- Holds the steel ball on which the nose of a small robot car rests. The ball must turn freely in every direction.
- Datum: centre of the top face, which bears on a flat metal flange. The flange is flat from 5 mm ahead of the datum to 7 mm behind it.
- Ball: 15 mm across, 14 g, centre 12 mm below the datum. The floor is 19.5 mm below the datum and has steps of up to 1 mm.
- Two M3 x 6 pan-head screws (head 5.6 x 2.4 mm) come from below, 20 mm to each side, into tapped through-holes with 2.8 mm of thread. Each clamps with 250 N.
- Load: up to 3 N on the ball, rolling at 0.3 m/s indoors.
- The ball stays in when the car is lifted, yet goes in and out by thumb for cleaning.
- 20,000 a year.

The ball slides on its seat all the time, so I choose acetal, which runs dry on steel. Four fingers reach 5.1 mm below the ball's centre and stop about 2 mm above the floor, clear of a 1 mm step. Their lips have a radius of 7.2 mm against the ball's 7.5, so each finger springs 0.3 mm. Over some 10 mm of length and 3.9 mm of thickness the strain is 1.5 x 3.9 x 0.3 / 10² = 1.8 %, which acetal stands. The thumb force is to be tested.

The flange is a diamond, 50 x 24 x 3 mm, hollowed from above between thin ribs to keep the walls even. Each finger's root is cored too. The screw heads sit in counterbores on 1 mm of plastic, where 250 N gives about 18 MPa.

The hollows above the lips are undercuts, so the mould has four slides, one for each finger.

CAD program (CadQuery, mm):

```python
"""Caster cage."""

from math import acos, atan2, cos, hypot, pi, radians, sin, sqrt, tan
import cadquery as cq

M3_CLEAR = 3.4
CASTER_SCREWS = 40
DRAFT = 1
BALL_D = 15
BALL_Z = -12
BALL_PLAY = 0.35
FLANGE_T = 3
FLANGE_END_R = 5
FLANGE_HALF = 12
FLANGE_TIP_R = 6
FLANGE_RIM = 1.2
FLANGE_POCKET = 1.4
FLANGE_RIB = (1.5, 0.8)  # off the centre line, thickness
FINGER_T = 4.2
FINGER_OUT = 11.8
FINGER_END = -17.1
FINGER_LIP = 7.2  # radius of the hollow lips: the ball spreads them 0.3, and goes in and out by thumb
FINGER_LIP_Z = -15.3
FINGER_FLARE = 0.2  # from there to the finger's end
FINGER_CORNER = 1.5
FINGER_CORE = (7.7, 5, 1.8, 3.8)  # from the middle, length, width, depth
HEAD_SEAT = (6.2, 1)  # counterbore for an ISO 7045 M3 head, and the floor under it
SLOPE = tan(radians(DRAFT))


def polar(radius, angle, about=(0, 0)):
    return about[0] + radius * cos(angle), about[1] + radius * sin(angle)


def taut_outline(circles):
    """The outline drawn taut round circles (x, y, radius) that are listed anticlockwise."""
    ways = [atan2(b[1] - a[1], b[0] - a[0]) - acos((a[2] - b[2]) / hypot(b[0] - a[0], b[1] - a[1])) for a, b in zip(circles, circles[1:] + circles[:1])]
    outline = cq.Workplane("XY")
    for k, (x, y, r) in enumerate(circles):
        start = ways[k - 1]
        sweep = (ways[k] - start) % (2 * pi)
        first = polar(r, start, (x, y))
        outline = outline.lineTo(*first) if k else outline.moveTo(*first)
        outline = outline.threePointArc(polar(r, start + sweep / 2, (x, y)), polar(r, start + sweep, (x, y)))
    return outline.close()


def turned(profile):
    """A body of revolution about z from its corners: (radius, z)."""
    return cq.Workplane("XZ").polyline(profile).close().revolve(360, (0, 0), (0, 1))


def post(d, root, tip):
    """A boss or core pin along z that is d across at its tip and has draft toward its root."""
    return turned([(0, root), (d / 2 + abs(tip - root) * SLOPE, root), (d / 2, tip), (0, tip)])


def bore(d, mouth, end, lead_in):
    """A hole along z, d across at its mouth, with a lead-in there."""
    inward = lead_in if end > mouth else -lead_in
    return turned([(0, mouth), (d / 2 + lead_in, mouth), (d / 2, mouth + inward), (d / 2, end), (0, end)])


def caster_flange(inset):
    ends, tips = CASTER_SCREWS / 2, FLANGE_HALF - FLANGE_TIP_R
    return taut_outline([(ends, 0, FLANGE_END_R - inset), (0, tips, FLANGE_TIP_R - inset), (-ends, 0, FLANGE_END_R - inset), (0, -tips, FLANGE_TIP_R - inset)])


def finger_pair():
    """Two opposite fingers and the bridge between them, in the xz plane."""
    pair = (
        cq.Workplane("XY", origin=(0, 0, -FLANGE_T))
        .rect(2 * FINGER_OUT, FINGER_T)
        .extrude(FINGER_END + FLANGE_T, taper=DRAFT / 2)
        .faces("<Z").edges("|Y").fillet(FINGER_CORNER)
    )
    hollow_r, hollow_z = BALL_D / 2 + BALL_PLAY, BALL_Z - BALL_PLAY
    half = sqrt(hollow_r**2 - (FINGER_LIP_Z - hollow_z) ** 2)
    hollow = (
        cq.Workplane("XZ")
        .moveTo(-half, FINGER_LIP_Z)
        .threePointArc((0, hollow_z + hollow_r), (half, FINGER_LIP_Z))
        .close()
        .extrude(FINGER_T, both=True)
    )
    lips = turned([(0, FINGER_END), (FINGER_LIP + FINGER_FLARE, FINGER_END), (FINGER_LIP, FINGER_LIP_Z), (0, FINGER_LIP_Z)])
    return pair.cut(hollow).cut(lips)


cage = caster_flange(0).extrude(-FLANGE_T)

# the flange is hollow between its rim, ribs and bosses
pocket = (
    caster_flange(FLANGE_RIM).extrude(-FLANGE_POCKET)
    .cut(
        cq.Workplane("XY")
        .pushPoints([(-FLANGE_RIB[0], 0), (FLANGE_RIB[0], 0)])
        .rect(FLANGE_RIB[1], 2 * FLANGE_HALF)
        .extrude(-FLANGE_POCKET)
    )
    .cut(
        cq.Workplane("XY")
        .pushPoints([(0, -FLANGE_RIB[0]), (0, FLANGE_RIB[0])])
        .rect(CASTER_SCREWS, FLANGE_RIB[1])
        .extrude(-FLANGE_POCKET)
    )
    .cut(
        cq.Workplane("XY")
        .pushPoints([(-CASTER_SCREWS / 2, 0), (CASTER_SCREWS / 2, 0)])
        .circle(FLANGE_END_R - 0.3)
        .extrude(-FLANGE_POCKET)
    )
)
cage = cage.cut(pocket)

for angle in (0, 90):
    cage = cage.union(finger_pair().rotate((0, 0, 0), (0, 0, 1), angle))

# each finger's root is cored between its ribs
cores = (
    cq.Workplane("XY", origin=(0, 0, -FLANGE_POCKET))
    .polarArray(FINGER_CORE[0], 0, 360, 4)
    .slot2D(*FINGER_CORE[1:3])
    .extrude(-FINGER_CORE[3], taper=DRAFT)
)
cage = cage.cut(cores)

for x in (-CASTER_SCREWS / 2, CASTER_SCREWS / 2):
    cage = cage.cut(post(HEAD_SEAT[0], -FLANGE_T, -HEAD_SEAT[1]).translate((x, 0, 0)))
    cage = cage.cut(bore(M3_CLEAR, -HEAD_SEAT[1], 0, 0.15).translate((x, 0, 0)))

result = cage
```
